- Holds the protective window of a laser welding head in its drawer. Operators swap the glass often.
- Datum: the window's upper face. The glass is Ø32 × 3 mm and rests on an O-ring.
- The drawer has an M33×1 thread round the window, from 1 mm below the datum up to the drawer's top face at 4.9 mm.
- The drawer slides under a fixed block whose face is at 5.0 mm, so nothing may rise above the drawer.
- The beam passes through a Ø22 opening below the glass, which this part must not narrow.
- Even pressure on the glass, enough to squeeze the O-ring; no tools that could scratch the window.
- Warm, dry, clean gas on this side. Yearly need: 300.

Pressure must be even all round the glass, so a full threaded ring is better than clips or screws. It is M33×1 outside and 4.8 mm high, which puts its top 0.1 mm below the drawer's face.

The opening is 25 mm, wider than the 22 mm hole under the window, so the ring stays out of the beam. That leaves a 4 mm wide ring, which overlaps the edge of the 32 mm glass by 3.5 mm.

Two blind 1.6 mm holes on a 28.4 mm circle take a pin spanner. They stop 2.3 mm short of the window, so the pins can't touch it. The upper face has a shallow cone toward the opening.

The ring is turned from 6061 in two chuckings and its spanner holes are drilled. Anodising protects the thread, which is used at every change of glass.

The model, in CadQuery:

```python
"""Window ring."""

import cadquery as cq

LENS_D = 32
WINDOW_RING = 4.8

LENS_THREAD = LENS_D + 1
height = WINDOW_RING

# M33 x 1
ring = (
    cq.Workplane("XZ")
    .polyline(
        [
            (12.5, 0),
            (LENS_THREAD / 2 - 0.7, 0),
            (LENS_THREAD / 2, 0.7),
            (LENS_THREAD / 2, height - 0.7),
            (LENS_THREAD / 2 - 0.7, height),
            (14.4, height),
            (12.5, height - 0.5),
        ]
    )
    .close()
    .revolve(360, (0, 0, 0), (0, 1, 0))
)
ring = (
    ring.copyWorkplane(cq.Workplane("XY", origin=(0, 0, height)))
    .polarArray(28.4 / 2, 0, 360, 2)
    .hole(1.6, 2.5)
)

result = ring
```
